For an underwater stereo camera, 30 a year, we need the piece that holds both image sensors in line with their windows. It sits on the flat inner front wall of an aluminium housing, in a dry, round-ended cavity of 180 x 56 mm. From the cavity's centre, the windows are at x ±60; 3 mm dowels stand at (-30, -12) and (30, 12), M4 threads at (-30, 12) and (30, -12). Each camera module is a 32 mm square board behind a 20 mm lens barrel, with M2 screws 13 mm from its axis each way, on one diagonal. The lens reaches 14.5 mm ahead of the board, into a 26 mm opening in the wall, and mustn't touch the window's glass, which lies 6 mm ahead of the wall's inner face. A video board on 40 x 30 mm M3 holes goes at the centre, behind. The load is only the parts' own weight and vibration, but the lenses' spacing and direction must hold once calibrated.

Calibration survives only if the two lenses keep their places relative to each other, so one rigid bar carries both. It is milled from aluminium 6061-T6, like the housing, so both grow alike when the water's temperature changes. All holes are cut in one set-up, so their 120 mm spacing is the machine's own; calibration takes up the modules' play on their screws.

The bar is 160 x 40 mm, and its corners, rounded to 6 mm, stay 3.5 mm clear of the cavity's round ends. At 10 mm it is thick for its small load, which keeps it flat when screwed down. The thickness also holds the lenses off the glass, by 10 + 6 - 14.5 = 1.5 mm, so the bar mustn't be thinned to save weight.

The lens holes are 22 mm, 1 mm clear of the barrels, so the modules locate on the rear face and their screws. The dowel holes are 3.05 mm. Their play can shift the bar slightly in the housing, but it moves both lenses together and leaves their spacing alone. The video board's threads lie between the modules, so its leads stay short.

The part in CadQuery (millimetres):

```python
"""Sensor carrier."""

import cadquery as cq

CLEAR = {2: 2.4, 3: 3.4, 4: 4.5, 5: 5.5, 6: 6.6, 8: 9, 20: 20.2}
BASELINE = 120
CARRIER, LENS_HOLE, CARRIER_SCREWS, CARRIER_DOWELS = (160, 40, 10), 22, [(-30, 12), (30, -12)], [(-30, -12), (30, 12)]
IMAGER_HOLES = 26
ENCODER_HOLES = (40, 30)


def grid(size, at=(0, 0)):
    return [(at[0] + sx * size[0] / 2, at[1] + sy * size[1] / 2) for sx in (-1, 1) for sy in (-1, 1)]


EYES = [(s * BASELINE / 2, 0) for s in (-1, 1)]
IMAGER_SCREWS = [(x + s * IMAGER_HOLES / 2, s * IMAGER_HOLES / 2) for x, _ in EYES for s in (-1, 1)]
ENCODER_POSTS, DOWEL_SLIP = grid(ENCODER_HOLES), 3.05


def carrier_shape():
    return (
        cq.Workplane("XY")
        .box(*CARRIER, centered=(True, True, False))
        .edges("|Z")
        .fillet(6)
        .faces(">Z")
        .workplane(origin=(0, 0, 0))
        .pushPoints(EYES)
        .hole(LENS_HOLE)
    )


carrier = carrier_shape()
for points, d in ((IMAGER_SCREWS, 2), (ENCODER_POSTS, 3), (CARRIER_SCREWS, CLEAR[4]), (CARRIER_DOWELS, DOWEL_SLIP)):
    carrier = carrier.faces(">Z").workplane(origin=(0, 0, 0)).pushPoints(points).hole(d)

result = carrier
```
